- Stops a customer's mounting screws from touching a 24 V motor winding if they are too long.
- Six M3 screws point down at the winding, on a 42 mm circle, 60° apart. They come through lugs whose underside is the datum.
- It sits round a neck 38.8 mm across, directly under the lugs.
- The coils' tops are 0.7 mm below the datum. At the washer's level, connecting wires keep outside a 45.2 mm circle.
- It has to be fitted from below, over a shoulder 41 mm across.
- No load but a screw's tip; it lies close to warm coils.
- 1,500 a year.

The washer needs insulation and spring, not strength, so it is PET film 0.25 mm thick. That leaves 0.45 mm to the coils. A steel-rule die cuts it flat in one stroke.

The film insulates a tip that just touches it, but it can't stop a driven screw. One that stands out a millimetre or more under the lugs can press the film onto the winding and cut through, so the washer alone doesn't meet the first need. The lugs are 3.5 mm thick, so I ask the mount's designer to put this on the motor's mounting drawing: "M3 screws, reach into the lugs 3.5 mm at most". It must stand there before the motor is sold. A screw within that limit ends no lower than the datum, 0.7 mm above the coils, and the film is left to catch one that is a few tenths too long. A screw driven a millimetre or more past the limit can still damage the winding.

The screws reach out to 21 + 1.5 = 22.5 mm from the axis, so the outside is 45 mm. This covers them and still stays inside the wires. The bore is 39 mm, an easy fit on the neck.

A closed ring of that bore could not pass the 41 mm shoulder. I cut a gap 3 mm wide, so the washer opens, slips over and springs back into the neck. The gap spans about 8 degrees and goes midway between two screws. A touch of glue keeps it from turning.

The part in FreeCAD (millimetres):

```python
"""Insulating washer."""

import FreeCAD as App
import Part
from FreeCAD import Vector

FILM_BORE = 39
FILM_D = 45
FILM_T = 0.25  # for a light touch only: the mounting drawing is to limit the screws' reach into the lugs to 3.5
FILM_GAP = 3

washer = Part.makeCylinder(FILM_D / 2, FILM_T)
washer = washer.cut(Part.makeCylinder(FILM_BORE / 2, FILM_T))
# open, so that it springs into the neck
washer = washer.cut(Part.makeBox(FILM_BORE, FILM_GAP, FILM_T, Vector(0, -FILM_GAP / 2, 0)))

result = washer.removeSplitter()
Part.show(result)
```
